- Divides an air plenum from the blower bay below it. Two blowers hang through it and blow upward.
- Plenum pressure: up to 250 Pa. Each blower weighs 14 kg.
- Datum: x = 0 at the cabinet's middle, y = 0 at the rear face of the stainless front beam, which the sheet must meet airtight.
- Rear rail: top face from y = 360 to 400. End rails: top faces from x = ±1210 to ±1250.
- Posts pass through at the rear corners (x beyond ±1200, y beyond 350), and a mullion 40 square at x = 0, y = 380.
- Blowers: centres x = ±568, y = 185. Bodies 260 × 300, flanges 320 × 340 on a foam gasket, M4 screws at ±148, ±130. They are fitted from above.
- One a machine, 12 a year. The air goes on to fine filters.

Here the sheet is mainly an airtight lid; the loads are small. Across 360 mm, 250 Pa bends it with 4 N m per metre of length, which is 6 MPa in 2 mm sheet. Each blower's 137 N passes through its flange to the beam and rail close by. What asks for 2 mm is the thread: M4 finds almost three turns, so nothing loose is needed underneath.

I choose 304, laser-cut flat and tapped, because it welds to the stainless frame and needs no paint.

The sheet is 2480 × 375 mm and laps the rear rail by 15 and the end rails by 30. Openings of 270 × 310 give the blower bodies 5 mm all round, and still leave 25 mm under the flange at the sides and 15 at front and rear for the gasket. Notches clear the posts and mullion by 0.5 mm.

CAD program (build123d, mm):

```python
"""Plenum floor, about the sheet's middle: y = 0 lies 187.5 behind the front beam's rear face, z = 0 on the underside.

The frame members are placed from the cabinet's left end, its front and the room's floor.
"""

from collections import namedtuple
from functools import cache
from build123d import *

CUT = Mode.SUBTRACT
RIGHT, BACK, UP = Vector(1, 0, 0), Vector(0, 1, 0), Vector(0, 0, 1)
LEFT, FRONT, DOWN = -RIGHT, -BACK, -UP
Screws = namedtuple("Screws", "piece d length places")
Bar = namedtuple("Bar", "ranges out")


def about(middle, size):
    return (middle - size / 2, middle + size / 2)


def span(start, size):
    return tuple(sorted((start, start + size)))


def grid(us, vs):
    return [(u, v) for u in us for v in vs]


def spread(count, pitch, middle=0):
    return [middle + (k - (count - 1) / 2) * pitch for k in range(count)]


def screws(kind, d, length, spots, *faces):
    """Like screws whose heads bear at these spots of each face."""
    return Screws(f"{kind} M{d}x{length}", d, length, [face * Pos(*spot) for face in faces for spot in spots])


def bar(x, y, z, out):
    """A frame member that fills three ranges; it is offered up, and drilled, from the side out."""
    return Bar((x, y, z), out)


LEVEL_PITCH, LOWEST_TUBE, TUBE_Y = 438, 658, 295
TUBE_Z = [LOWEST_TUBE + k * LEVEL_PITCH for k in range(4)]
FLOOR_GAP, DECK, HEIGHT = 15, 442, 2240
POST, RAIL, TUBE_CORNER = 50, 40, 3
POST_WALL, RAIL_WALL, HEAVY_WALL, SOLID = 3, 2, 4, 0
STRIP_W, STRIP_T = 25, 3
SKIN = 1.5
SHEET = 2
PANEL_GAP = 2
POST_Z, SILL_Z, DECK_Z, TOP_Z = (FLOOR_GAP, HEIGHT), span(FLOOR_GAP, RAIL), span(DECK, -RAIL), span(HEIGHT, -RAIL)
BASE_Z = (SILL_Z[1], DECK_Z[0])
UPPER_Z = (DECK, TOP_Z[0])
MEMBERS = {}  # piece: (wall, its bars)
FURNACE_L, FURNACE_D, GAUGE_BAY = 2135, 700, 200
REAR_BAY = (FURNACE_L - 4 * POST) / 3
REAR_POST_X = [-FURNACE_L + k * (REAR_BAY + POST) for k in range(4)]
DOORWAY = (POST - FURNACE_L, -2 * POST - GAUGE_BAY)
END_Y, REAR_RAIL_Y = (POST, FURNACE_D - POST), span(FURNACE_D, -RAIL)
FACE_X = -3
FACE_T = 5
CONTROL_RAIL = 30
CONTROL_RAIL_Z = 249
MEMBERS.update({
    "Post": (POST_WALL, [bar(span(x, POST), (0, POST), POST_Z, FRONT) for x in (-FURNACE_L, DOORWAY[1], -POST)]
             + [bar(span(x, POST), span(FURNACE_D, -POST), POST_Z, BACK) for x in REAR_POST_X]),
    "Furnace sill": (HEAVY_WALL, [bar(DOORWAY, (0, RAIL), z, FRONT) for z in (SILL_Z, DECK_Z)]),
    "Control rail": (RAIL_WALL, [bar(DOORWAY, (0, CONTROL_RAIL), about(CONTROL_RAIL_Z, CONTROL_RAIL), FRONT)]),
    "Furnace header": (HEAVY_WALL, [bar(DOORWAY, (0, RAIL), TOP_Z, DOWN)]),
    "Gauge bay rail": (HEAVY_WALL, [bar(span(-POST, -GAUGE_BAY), (0, RAIL), z, FRONT) for z in (SILL_Z, TOP_Z)]),
    "Rear bay rail": (HEAVY_WALL, [bar(span(x + POST, REAR_BAY), REAR_RAIL_Y, z, BACK) for x in REAR_POST_X[:3] for z in (SILL_Z, TOP_Z)]),
    "Furnace end rail": (HEAVY_WALL, [bar(x, END_Y, z, out) for x, out in ((span(-FURNACE_L, RAIL), LEFT), ((-RAIL, 0), RIGHT)) for z in (SILL_Z, TOP_Z)]),
    "Header strip": (SOLID, [bar(span(FACE_X - FACE_T, -STRIP_T), END_Y, span(TOP_Z[0], -STRIP_W), LEFT)]),
})
GAS_L = 1000
GAS_X, GAS_BAY = span(-FURNACE_L, -GAS_L), GAS_L - 2 * POST
GAS_MID = sum(GAS_X) / 2
GAS_WAY = about(GAS_MID, GAS_BAY)
INLET_RAIL = 25
INLET_RAIL_Z = 205
MEMBERS["Post"][1].extend(bar(x, y, POST_Z, out) for x in (span(GAS_X[0], POST), span(GAS_X[1], -POST))
                          for y, out in (((0, POST), FRONT), (span(FURNACE_D, -POST), BACK)))
MEMBERS.update({
    "Gas rail": (RAIL_WALL, [bar(GAS_WAY, (0, RAIL), z, FRONT) for z in (SILL_Z, DECK_Z)] + [bar(GAS_WAY, REAR_RAIL_Y, z, BACK) for z in (SILL_Z, TOP_Z)]),
    "Gas header": (RAIL_WALL, [bar(GAS_WAY, (0, RAIL), TOP_Z, DOWN)]),
    "Gas end sill": (RAIL_WALL, [bar(span(GAS_X[0], RAIL), END_Y, SILL_Z, LEFT)]),
    "Gas end header": (RAIL_WALL, [bar(span(GAS_X[0], RAIL), END_Y, TOP_Z, DOWN)]),
    "Gas joint rail": (RAIL_WALL, [bar(span(GAS_X[1], -RAIL), END_Y, z, RIGHT) for z in (SILL_Z, TOP_Z)]),
    "Inlet rail": (RAIL_WALL, [bar(about(GAS_MID, GAS_BAY + RAIL), span(END_Y[1], -INLET_RAIL), about(INLET_RAIL_Z, INLET_RAIL), FRONT)]),
})
STATION_L, STATION_D, WALL_Y, BEAM_H, NARROW_BAY = 2500, 1050, 610, 80, 150
MIDDLE = STATION_L / 2
LONG_X, INNER_X, SIDE_Y = (POST, STATION_L - POST), (RAIL, STATION_L - RAIL), (POST, STATION_D - POST)
END_X, CENTRE_X = ((0, RAIL), span(STATION_L, -RAIL)), about(MIDDLE, RAIL)
WALL_RAIL_Y, BACK_RAIL_Y, BAY_Y = span(WALL_Y, RAIL), span(STATION_D, -RAIL), (RAIL, WALL_Y)
WINDOW_Y, PLENUM_Y = (POST, WALL_Y), (WALL_Y + RAIL, STATION_D - POST)
WALL_Z = (DECK_Z[0] + BEAM_H, HEIGHT - BEAM_H)
MULLION_X = [span(POST + NARROW_BAY, RAIL), CENTRE_X, span(STATION_L - POST - NARROW_BAY, -RAIL)]
WALL_PANEL_W = 1104
WALL_LAP = 4
FILTER_RISE = 11
UPRIGHT_PITCH = WALL_PANEL_W - 2 * WALL_LAP + RAIL
UPRIGHT_X, FILTER_X = spread(3, UPRIGHT_PITCH, MIDDLE), spread(2, UPRIGHT_PITCH, MIDDLE)
BLOWER_Y = 835
BLOWER_W = 260
BLOWER_D = 300
GASKET_T = 3.5
BLOWERS = [Pos(x, BLOWER_Y, DECK + SHEET + GASKET_T) for x in FILTER_X]
BLOWER_CUT = (BLOWER_W + 10, BLOWER_D + 10)
BLOWER_SCREWS = screws("Button screw", 4, 12, grid(spread(2, BLOWER_W + 36), spread(2, 260)), Pos(0, 0, 3))
PLENUM_FLOOR = ((10, STATION_L - 10), (PLENUM_Y[0], STATION_D - 25), span(DECK, SHEET))
DECK_W = CENTRE_X[0] - POST - PANEL_GAP
DECK_LIP, BEARER, BEARER_PITCH = 25, 25, 1070
DECK_X = spread(2, DECK_W + RAIL + PANEL_GAP, MIDDLE)
GRILLE_PITCH = 595
CEILING_Z = TOP_Z[0] + TUBE_CORNER
SLIDE_Z = 180
NARROW_X = spread(2, STATION_L - 2 * POST - NARROW_BAY, MIDDLE)
PANE_T = 8
SHELF_POST_WALL = 6
MEMBERS["Post"][1].append(bar(span(LONG_X[1], POST), (0, POST), POST_Z, FRONT))
MEMBERS.update({
    "Shelf post": (SHELF_POST_WALL, [bar((0, POST), (0, POST), POST_Z, FRONT)]),
    "Back post": (POST_WALL, [bar(span(x, POST), span(SIDE_Y[1], POST), POST_Z, BACK) for x in (0, LONG_X[1])]),
    "Front rail": (RAIL_WALL, [bar(LONG_X, (0, RAIL), z, FRONT) for z in (SILL_Z, DECK_Z, TOP_Z)]),
    "Back rail": (RAIL_WALL, [bar(LONG_X, BACK_RAIL_Y, z, BACK) for z in (SILL_Z, DECK_Z, TOP_Z)]),
    "Station joint rail": (RAIL_WALL, [bar(END_X[0], SIDE_Y, z, LEFT) for z in (SILL_Z, TOP_Z)]),
    "Station end rail": (RAIL_WALL, [bar(END_X[0], SIDE_Y, DECK_Z, LEFT)] + [bar(END_X[1], SIDE_Y, z, RIGHT) for z in (SILL_Z, DECK_Z, TOP_Z)]),
    "Middle sill": (RAIL_WALL, [bar(INNER_X, WALL_RAIL_Y, SILL_Z, UP)]),
    "Wall beam": (RAIL_WALL, [bar(INNER_X, WALL_RAIL_Y, z, UP) for z in (span(DECK_Z[0], BEAM_H), span(HEIGHT, -BEAM_H))]),
    "Mullion": (RAIL_WALL, [bar(x, y, BASE_Z, FRONT) for x in MULLION_X for y in ((0, RAIL), WALL_RAIL_Y)][:-1] + [bar(CENTRE_X, BACK_RAIL_Y, BASE_Z, BACK)]),
    "Terminal mullion": (RAIL_WALL, [bar(MULLION_X[2], WALL_RAIL_Y, BASE_Z, FRONT)]),
    "Plenum post": (RAIL_WALL, [bar(END_X[0], WALL_RAIL_Y, UPPER_Z, LEFT), bar(END_X[1], WALL_RAIL_Y, UPPER_Z, RIGHT)]),
    "Back mullion": (RAIL_WALL, [bar(CENTRE_X, BACK_RAIL_Y, UPPER_Z, BACK)]),
    "Upright": (HEAVY_WALL, [bar(about(x, RAIL), WALL_RAIL_Y, WALL_Z, FRONT) for x in UPRIGHT_X]),
    "Wall rail": (RAIL_WALL, [bar(about(x, UPRIGHT_PITCH - RAIL), WALL_RAIL_Y, about(z + FILTER_RISE + LEVEL_PITCH / 2, RAIL), FRONT) for x in FILTER_X for z in TUBE_Z[:3]]),
    "Deck rail": (RAIL_WALL, [bar(CENTRE_X, BAY_Y, DECK_Z, UP)]),
    "Deck bearer": (RAIL_WALL, [bar(about(u, BEARER), BAY_Y, span(DECK - DECK_LIP, -BEARER), UP) for x in DECK_X for u in spread(2, BEARER_PITCH, x)]),
    "Slide rail": (RAIL_WALL, [bar(x, BAY_Y, about(SLIDE_Z, RAIL), RIGHT) for x in MULLION_X]),
    "Ceiling bar": (SOLID, [bar(about(x, RAIL), BAY_Y, span(CEILING_Z, STRIP_T), UP) for x in spread(3, GRILLE_PITCH, MIDDLE) + spread(2, STATION_L - 2 * POST - RAIL, MIDDLE)]),
    "Narrow strip": (SOLID, [bar(about(x, NARROW_BAY), span(SKIN, STRIP_T), z, FRONT) for x in NARROW_X for z in (span(BASE_Z[0], STRIP_W), span(BASE_Z[1], -STRIP_W))]),
    "Base strip": (SOLID, [bar(span(STATION_L - SKIN, -STRIP_T), SIDE_Y, z, RIGHT) for z in (span(BASE_Z[0], STRIP_W), span(BASE_Z[1], -STRIP_W))]),
    "Tall strip": (SOLID, [bar(span(STATION_L - t, -STRIP_T), edge, UPPER_Z, RIGHT) for y, t in ((WINDOW_Y, PANE_T), (PLENUM_Y, SKIN))
                           for edge in (span(y[0], STRIP_W), span(y[1], -STRIP_W))]),
})
TRACK_BACK = 305
MEMBERS["Track spacer"] = (SOLID, [bar(about(x, 25), (TUBE_Y + TRACK_BACK, WALL_Y), WALL_Z, FRONT) for x in UPRIGHT_X])


def slab(w, h, z, spots=((0, 0),), mode=Mode.ADD, corner=0):
    """Rectangles about the spots, over the range z."""
    if corner:
        with BuildSketch(Plane.XY.offset(min(z))) as outline:
            with Locations(*spots):
                RectangleRounded(w, h, corner)
        extrude(outline.sketch, abs(z[1] - z[0]), dir=UP, mode=mode)
    else:
        with Locations(*[(u, v, sum(z) / 2) for u, v in spots]):
            Box(w, h, abs(z[1] - z[0]), mode=mode)


def drill(places, d, depth):
    with Locations(*[at * Pos(0, 0, -depth / 2) for at in places]):
        Cylinder(d / 2, depth, mode=CUT)


def floor_sheet(x, y, z):
    """A level sheet about its own middle, notched round the posts that pass through it."""
    x0, y0, t = sum(x) / 2, sum(y) / 2, z[1] - z[0]
    slab(x[1] - x[0], y[1] - y[0], (0, t))
    for _, bars in MEMBERS.values():
        for bx, by, bz in (one.ranges for one in bars):
            if all(a[0] < b[1] and b[0] < a[1] for a, b in ((bx, x), (by, y), (bz, z))):
                slab(bx[1] - bx[0] + 1, by[1] - by[0] + 1, (0, t), [(sum(bx) / 2 - x0, sum(by) / 2 - y0)], CUT)


@cache
def make_plenum_floor():
    home = Pos(MIDDLE, sum(PLENUM_FLOOR[1]) / 2, DECK).inverse()
    with BuildPart() as part:
        floor_sheet(*PLENUM_FLOOR)
        for seat in (home * blower for blower in BLOWERS):
            slab(*BLOWER_CUT, (0, SHEET), [(seat.position.X, seat.position.Y)], CUT)
            drill([seat * at for at in BLOWER_SCREWS.places], BLOWER_SCREWS.d, BLOWER_SCREWS.length)
    return part.part


result = make_plenum_floor()
```
